A portable pump of 7.3 kg stands on this base, which also houses its electrical parts. The motor frame bolts on top through four M5 threads, 52 mm apart lengthwise and 46 mm crosswise; an iron pump head overhangs the front. From the centre of that pattern, a switch with a 28 × 22 mm cut-out sits 29 mm forward and 50 mm to the near side, and the motor leads come down through a 9 mm hole 31 mm forward and 11.5 mm to the far side. Underneath go a capacitor of 46 × 34 × 17 mm, a cord gland M12 × 1.5 and a fuse holder M12 × 1, both in the far wall, closed from below by a 1 mm plate. The frame sits 30 mm above the bench. Four rubber feet, held by M4 screws from below through the corners of the plate, keep the metal of the base 4 mm off the bench. It must be earthed metal; 3,000 a year.

A tray with many bosses and openings, in earthed metal and at this volume, suits die casting in A380. It is an upside-down box of 154 × 146 mm with 2.5 mm walls, drafted to leave the die. Its middle lies 19.5 mm forward of the bolt pattern, to stand under the overhanging head.

The deck's underside is 27.5 mm above the bench and the plate's top 10 mm, which leaves 17.5 mm for the 17 mm capacitor. Arches cut up to 9 mm between the corners leave four legs.

Under each motor screw the deck is thickened to 5 mm. The far wall grows to about 7 mm round gland and fuse holder, to give their threads a hold. Posts with M4 threads carry capacitor, earth terminal, cord clamp and wire clips, and a rib gives the clamp something to press the cord against. The posts are cored, so the drill starts true. The casting is powder coated. That coat insulates, so a serrated washer between post and earth terminal, and one under the head of each motor screw, must bite through it to earth base and frame.

The part in FreeCAD (millimetres):

```python
"""Base. z = 0 is the bench, x runs to the rear and y to the far side; the centre of the motor's bolt pattern is at x = 46, y = 0."""

import math
import FreeCAD as App
import Part
from FreeCAD import Vector

G18 = 9.73
PITCH = {4: 0.7, 5: 0.8, 6: 1, G18: 0.907}
BASE_X, BASE_L, BASE_W, BASE_WALL, BASE_DRAFT = 26.5, 154, 146, 2.5, 1
DECK, SKIRT, LEG, LEG_W, PLATE_T = 30, 9, 4, 15, 1
CEILING, FLOOR = DECK - BASE_WALL, SKIRT + PLATE_T
FEET = [(BASE_X + i * (BASE_L / 2 - 11), j * (BASE_W / 2 - 11)) for i in (-1, 1) for j in (-1, 1)]
SWITCH_AT = (17, -50)
SWITCH_HOLE = (28, 22)
PLATE_SCREWS = [(BASE_X + i * (BASE_L / 2 - 11), 0) for i in (-1, 1)]
MOTOR_SCREWS, MOTOR_SEAT = [(x, y) for x in (20, 72) for y in (-23, 23)], CEILING - 2.5
EARTH_AT, CAPACITOR_AT, POST_END, POST_THREAD = (86, 45), (20, 47), 16, 8.5
LEADS_AT = (15, 11.5)
LEADS_HOLE = 9
GLAND_X = 60
GLAND_Z = 19
FUSE_X = 38
CORD_D = 6.5
CORD_SQUEEZE = 0.5
CLAMP_Y = 53
CLAMP_SPAN = 17
CLAMP_SCREWS = [(GLAND_X + s * CLAMP_SPAN / 2, CLAMP_Y) for s in (-1, 1)]
LOOP_ARM = 9
WIRE_CLIPS = [(-15, -18), (50, -18)]
CLIP_SCREWS = [(x + LOOP_ARM, y) for x, y in WIRE_CLIPS]
POSTS = [EARTH_AT, CAPACITOR_AT, *CLAMP_SCREWS, *CLIP_SCREWS]


def rectangle(x, y, z, length, width, radius):
    """A horizontal rectangular wire centred on x, y, with rounded corners if radius is not 0."""
    a, b = length / 2, width / 2
    if radius == 0:
        corners = [(-a, -b), (a, -b), (a, b), (-a, b), (-a, -b)]
        return Part.makePolygon([Vector(x + u, y + v, z) for u, v in corners])
    i, j = a - radius, b - radius
    up = Vector(0, 0, 1)
    return Part.Wire([
        Part.makeLine(Vector(x - i, y - b, z), Vector(x + i, y - b, z)),
        Part.makeCircle(radius, Vector(x + i, y - j, z), up, 270, 360),
        Part.makeLine(Vector(x + a, y - j, z), Vector(x + a, y + j, z)),
        Part.makeCircle(radius, Vector(x + i, y + j, z), up, 0, 90),
        Part.makeLine(Vector(x + i, y + b, z), Vector(x - i, y + b, z)),
        Part.makeCircle(radius, Vector(x - i, y + j, z), up, 90, 180),
        Part.makeLine(Vector(x - a, y + j, z), Vector(x - a, y - j, z)),
        Part.makeCircle(radius, Vector(x - i, y - j, z), up, 180, 270),
    ])


def tapered(x, y, z, length, width, radius, height, taper):
    """A rectangular block from z to z + height that narrows by the taper angle."""
    inset = abs(height) * math.tan(math.radians(taper))
    start = rectangle(x, y, z, length, width, radius)
    end = rectangle(x, y, z + height, length - 2 * inset, width - 2 * inset, max(radius - inset, 0))
    return Part.makeLoft([start, end], True, True)


def edges_at(shape, z):
    """The edges centred at height z."""
    return [e for e in shape.Edges if abs(e.CenterOfMass.z - z) < 0.01]


def rim(part, d, z):
    """The circular edges of diameter d at height z."""
    return [e for e in part.Edges if isinstance(e.Curve, Part.Circle)
            and abs(2 * e.Curve.Radius - d) < 0.005 and abs(e.Curve.Center.z - z) < 0.005]


def tapped(d, depth, at):
    """A blind thread, drilled three pitches deeper."""
    return [Part.makeCylinder(d / 2, depth, at),
            Part.makeCylinder((d - PITCH[d]) / 2, depth + 3 * PITCH[d], at)]


def base_arches():
    """The openings between the four legs, seen from the side and from the end."""
    arches = []
    for half, across, along in ((BASE_L / 2 - LEG_W, Vector(1, 0, 0), Vector(0, 1, 0)),
                                (BASE_W / 2 - LEG_W, Vector(0, 1, 0), Vector(1, 0, 0))):
        start = Vector(BASE_X, 0, 0) - along * BASE_L
        points = [(-half - 2, 0), (half + 2, 0), (half, SKIRT), (-half, SKIRT), (-half - 2, 0)]
        outline = Part.makePolygon([start + across * u + Vector(0, 0, v) for u, v in points])
        arch = Part.Face(outline).extrude(along * (2 * BASE_L))
        corners = [e for e in edges_at(arch, SKIRT) if e.Length > 1.5 * BASE_L]
        arches.append(arch.makeFillet(1.5, corners))
    return arches


GLAND_SEAT = Vector(GLAND_X, BASE_W / 2 - (GLAND_Z - LEG) * math.tan(math.radians(BASE_DRAFT)), GLAND_Z)
FUSE_SEAT = GLAND_SEAT + Vector(FUSE_X - GLAND_X, 0, 0)


def base_casting():
    part = tapered(BASE_X, 0, LEG, BASE_L, BASE_W, 5, DECK - LEG, BASE_DRAFT)
    part = part.makeFillet(2.5, edges_at(part, DECK))

    # the inside, with a thicker wall for gland and fuse holder
    inside = tapered(BASE_X, 0, LEG, BASE_L - 2 * BASE_WALL, BASE_W - 2 * BASE_WALL, 3, CEILING - LEG, 2)
    inside = inside.makeFillet(1.5, edges_at(inside, CEILING))
    part = part.cut(inside)
    wall = tapered((GLAND_X + FUSE_X) / 2, BASE_W / 2 - 4.5, CEILING,
                   GLAND_X - FUSE_X + 20, 6, 1.5, FLOOR - CEILING, 2)
    part = part.fuse(wall).removeSplitter()

    for arch in base_arches():
        part = part.cut(arch)

    for places, end, r in ((FEET + PLATE_SCREWS, FLOOR, 4), (POSTS, POST_END, 4), (MOTOR_SCREWS, MOTOR_SEAT, 6)):
        bosses = [Part.makeCone(r, r + 0.6, CEILING - end, Vector(x, y, end)) for x, y in places]
        part = part.multiFuse(bosses).removeSplitter()
        part = part.makeFillet(1, rim(part, 2 * r + 1.2, CEILING))

    # the rib that the cord is clamped on
    rib = tapered(GLAND_X, CLAMP_Y, CEILING, CLAMP_SPAN - 6, 3.5, 0,
                  GLAND_Z + CORD_D / 2 - CORD_SQUEEZE - CEILING, 3)
    part = part.fuse(rib).removeSplitter()

    switch = tapered(SWITCH_AT[0], SWITCH_AT[1], DECK,
                     SWITCH_HOLE[0] + 0.3, SWITCH_HOLE[1] + 0.3, 1, -BASE_WALL, 3)
    return part.cut(switch)


holes = []
for x, y, z in [(x, y, FLOOR) for x, y in FEET + PLATE_SCREWS] + [(x, y, POST_END) for x, y in POSTS]:
    holes += tapped(4, POST_THREAD, Vector(x, y, z))
for x, y in MOTOR_SCREWS:
    holes.append(Part.makeCylinder(5.5 / 2, DECK, Vector(x, y, LEG)))
holes.append(Part.makeCylinder(LEADS_HOLE / 2, DECK, Vector(LEADS_AT[0], LEADS_AT[1], LEG)))

draft = math.radians(BASE_DRAFT)
inward = Vector(0, -math.cos(draft), -math.sin(draft))
for seat in (GLAND_SEAT, FUSE_SEAT):  # M12 x 1.5 and M12 x 1
    holes.append(Part.makeCylinder(12 / 2, 10 + 1, seat - inward, inward))

result = base_casting().cut(holes).removeSplitter()
Part.show(result)
```
